In a small air cylinder that slides 3 mm along a fixed rod, this piece guides the 8.92 mm stainless rod and gives the rod's lip seal its running face. It sits in an 11.00 mm bore behind a shoulder, the datum; the bore runs 8.1 mm back, and ahead lies an 18 mm chamber at up to 0.5 MPa. The rod's seal groove is 2.4 mm wide, centred 5.5 mm behind the shoulder at rest and 2.5 mm behind it at full travel. A 12 mm collar on the rod ends the return stroke 1 mm ahead of the shoulder, with 20 N. Side load is about 25 N, grease is renewed only at service, and the yearly need is 2,000.

The piece is a bearing, a seal face and a stop, so I turn it from phosphor bronze, which runs well on stainless steel with little grease. The 9 mm bore leaves 0.08 mm round the rod in diameter before the bush is pressed in. The press fit closes the thin wall's bore by 0.02 to 0.03 mm, so about 0.05 mm is left, and the rod still runs free.

Its length follows from the seal. The groove sweeps from 1.3 to 6.7 mm behind the shoulder. The bush reaches 8 mm back, and the lead-in at the front ends 0.2 mm behind the shoulder, so the seal stays on plain bore at both ends of travel with at least 1 mm to spare. The lead-in opens the bore by 0.7 mm a side, so the lip enters without being cut.

The outside is 11.04 mm, a press fit of 0.04 mm. A 13.5 mm flange, 1 mm thick, rests on the shoulder. Both air pressure and the rod's collar push it that way, so the press fit does not have to hold them.

The part in CadQuery (millimetres):

```python
"""Rod bush. Z runs backward from the flange's front face; the shoulder it rests on lies at Z = 1."""

import cadquery as cq

BORE_LEAD, LEAD_ANGLE = 0.7, 30  # lead-in of the bores that seals enter
LEAD = 0.3  # lead-in chamfer of turned pieces
NECK_BORE = 11
BUSH_BORE, BUSH_D, BUSH_FLANGE_D, BUSH_FLANGE = 9, NECK_BORE + 0.04, 13.5, 1
BUSH_L = 9


def turned(profile):
    """Revolves a half section of (radius, z) points about Z."""
    return cq.Workplane("XZ").polyline(profile).close().revolve(360, (0, 0, 0), (0, 1, 0))


def bush_profile():
    return [(BUSH_D / 2 - LEAD, BUSH_L), (BUSH_D / 2, BUSH_L - 2 * LEAD), (BUSH_D / 2, BUSH_FLANGE), (BUSH_FLANGE_D / 2, BUSH_FLANGE), (BUSH_FLANGE_D / 2, 0)]


bush = (
    turned([(0, 0), *bush_profile()[::-1], (0, BUSH_L)])
    .faces("<Z")
    .workplane(origin=(0, 0, 0))
    .cskHole(BUSH_BORE, BUSH_BORE + 2 * BORE_LEAD, 2 * LEAD_ANGLE)
)

result = bush
```
